Design the spacer that holds two levels of a service robot's frame 98 mm apart. Five of them stand between the steel plates of the base, and four more carry the lowest food tray above the waist plate. Each end takes an M8 screw on the spacer's axis. The screws reach between 12 and 17.5 mm into it, depending on what they clamp. An assembler with hand tools must be able to tighten the second screw without the spacer turning along. Count on 500 N along the axis when the robot is bumped, and on damp air and the odd spill. With nine in each robot, the yearly need is 18,000.

Hexagon bar answers the assembler's problem directly: in the base, a 16 mm spanner holds it while either screw is driven. The food tray hides its four spacers, so there the spanner serves only for the lower screws, which are tightened fully before the tray goes on. The upper screws then get no more than the same torque. To turn along, a spacer would have to slip on the waist plate and tighten its lower screw further. Round bar would need flats milled on 18,000 pieces a year. Free-cutting steel suits the work, which is only sawing, facing, drilling and tapping both ends. Zinc plating deals with the damp.

The length is 98 mm, faced so that the plates sit parallel. Both threads are M8 and 21 mm deep, so the longest screw, at 17.5 mm, never bottoms. The drilled holes run on for three pitches to give the tap room. Both ends are the same, so it can't be fitted upside down.

Strength doesn't set the size. Beside the thread some 171 mm² of steel remain, and 500 N makes 3 MPa there. The 16 mm size leaves 4 mm of wall round the thread at the flats.

The model, in build123d:

```python
"""Post."""

from math import radians, tan
from build123d import *

POST_FLATS = 16
POST_L = 98
POST_THREAD = 21
UP = (0, 0, 1)
DOWN = (0, 0, -1)


def level(x=0, y=0, z=0):
    return Plane((x, y, z), (1, 0, 0), UP)


def slope(length, angle):
    return length * tan(radians(angle))


PITCH = {2: 0.4, 3: 0.5, 4: 0.7, 5: 0.8, 6: 1, 8: 1.25}
TAP_DRILL = {2: 1.6, 3: 2.5, 4: 3.3, 5: 4.2, 6: 5, 8: 6.8}


def tapped(plane, d, depth):
    """A blind tapped hole into the plane, drilled three pitches deeper."""
    core, deep = TAP_DRILL[d] / 2, depth + 3 * PITCH[d]
    with BuildPart() as hole:
        with BuildSketch(Plane.XZ):
            Polygon((0, 0), (0, -deep - slope(core, 31)), (core, -deep), (core, -depth), (d / 2, -depth), (d / 2, 0), align=None)
        revolve(axis=Axis.Z)
    return plane * hole.part


def end_holes(length, thread, depth):
    return [tapped(level(z=length), thread, depth), tapped(Plane((0, 0, 0), z_dir=DOWN), thread, depth)]


flats = POST_FLATS
length = POST_L

with BuildPart() as bar:
    with BuildSketch():
        RegularPolygon(flats / 2, 6, major_radius=False)
    extrude(amount=length)
    add(end_holes(length, 8, POST_THREAD), mode=Mode.SUBTRACT)

result = bar.part
```
